This sheet covers the top and front of a mower's engine and is carried by two bent 32 mm tubes, 452 mm either side of the middle. Measured rearward of the front idler's axis and up from the floor, the tubes' centre line runs from a corner at (714, 952) to one at (258, 994) with a 150 mm radius, and down to (62, 454). Two lamps with M10 studs sit at 550 up and 300 to each side, a belt 36 mm wide passes through the front 204 mm right of the middle with its top at 513 up, and a belt cover is held there by two M6 bolts at 544 up, 179 and 215 to the right; rain and knocks from branches are normal, and 200 are needed a year.

The tubes give strength, so the skin can be thin: 1.2 mm DC01, about 7.4 kg. It is one laser-cut blank with a single rolled bend of 161 mm inside radius, which follows the tubes' front corner. Two panels would put a seam across the top in the rain.

It is 881 mm wide. Its inner face lies 11 mm above the tubes' centre line, so each long edge meets the tube's inner flank and leaves a groove for stitch welds.

The front ends at 492 mm up. A notch 54 mm wide rises to 523 mm there, which gives the belt about 9 mm at the sides and above. Two holes take clinch nuts for the cover, since nobody can hold a nut behind it, and two 11 mm holes take the lamps. The sheet stops 84 mm before the tubes' rear corner, measured along them.

The model, in CadQuery:

```python
"""Hood skin."""

import math
import cadquery as cq

DECK_TOP = 450
MAIN_BELT_X = -204
BELT_COVER_W = 74
BELT_COVER_X = -234
BELT_COVER_BOLTS_Z = (322, 544)
BELT_COVER_BOLTS_X = [BELT_COVER_X + BELT_COVER_W / 2 + k * 18 for k in (-1, 1)]
HOOD_X = 452
HOOP_D = 32
FOOT_T = 4
HOOP = [(714, DECK_TOP + FOOT_T), (714, 952, 80), (258, 994, 150), (62, DECK_TOP + FOOT_T)]
SKIN_RISE = 11
SKIN_FOOT = 492
HOOD_T = 1.2
LAMP_X, LAMP_Z = 300, 550
CLEAR = {3: 3.4, 4: 4.5, 6: 6.6, 8: 9, 10: 11, 12: 13, 14: 15}
CLINCH = {4: (5.4, 7.9, 2), 6: (8.7, 11, 4)}  # self-clinching nuts: hole, body, height


def polar(r, angle, centre=(0, 0)):
    return centre[0] + r * math.cos(math.radians(angle)), centre[1] + r * math.sin(math.radians(angle))


def heading(a, b):
    return math.degrees(math.atan2(b[1] - a[1], b[0] - a[0]))


def turn_at(a, b, c):
    return (heading(b, c) - heading(a, b) + 180) % 360 - 180


def beside(path, gap):
    """The path moved to its left by gap; rounded corners keep their centres."""
    moved = [polar(gap, heading(*path[:2]) + 90, path[0])]
    for a, b, c in zip(path, path[1:], path[2:]):
        turn = turn_at(a, b, c)
        moved.append((*polar(gap / math.cos(math.radians(turn / 2)), heading(a, b) + turn / 2 + 90, b), b[2] - math.copysign(1, turn) * gap))
    return [*moved, polar(gap, heading(*path[-2:]) + 90, path[-1])]


HOOP_SLOPE = heading(HOOP[3], HOOP[2])
SKIN_LINE = beside(HOOP, -SKIN_RISE - HOOD_T)


def on_skin(x, z):
    """A workplane on the hood's sloping front, its axis outward."""
    y = SKIN_LINE[3][0] + (z - SKIN_LINE[3][1]) / math.tan(math.radians(HOOP_SLOPE))
    return cq.Workplane(cq.Plane((x, y, z), (1, 0, 0), (0, *polar(1, HOOP_SLOPE + 90))))


half = HOOD_X - math.sqrt((HOOP_D / 2) ** 2 - SKIN_RISE ** 2)
top = heading(SKIN_LINE[1], SKIN_LINE[2])
turn = turn_at(*SKIN_LINE[1:])
rear = polar(95, top, SKIN_LINE[1])
front = on_skin(0, SKIN_FOOT).plane.origin.toTuple()[1:]

# the bend between the top and the sloping front
outer_r = SKIN_LINE[2][2]
bend = polar(outer_r / math.cos(math.radians(turn / 2)), top + turn / 2 + 90, SKIN_LINE[2])
outer = [polar(outer_r, top - 90 + turn * k, bend) for k in (0, 0.5, 1)]
inner = [polar(outer_r - HOOD_T, top - 90 + turn * k, bend) for k in (1, 0.5, 0)]

skin = (
    cq.Workplane("YZ")
    .moveTo(*rear)
    .lineTo(*outer[0])
    .threePointArc(*outer[1:])
    .lineTo(*front)
    .lineTo(*polar(HOOD_T, top + turn + 90, front))
    .lineTo(*inner[0])
    .threePointArc(*inner[1:])
    .lineTo(*polar(HOOD_T, top + 90, rear))
    .close()
    .extrude(half, both=True)
)

# way for the belt, under its cover
skin = skin.cut(on_skin(MAIN_BELT_X, SKIN_FOOT).box(54, 2 * 33, 6))
for x in BELT_COVER_BOLTS_X:
    skin = skin.cut(on_skin(x, BELT_COVER_BOLTS_Z[1]).circle(CLINCH[6][0] / 2).extrude(4, both=True))
for s in (1, -1):
    skin = skin.cut(on_skin(s * LAMP_X, LAMP_Z).circle(CLEAR[10] / 2).extrude(3, both=True))

result = skin
```
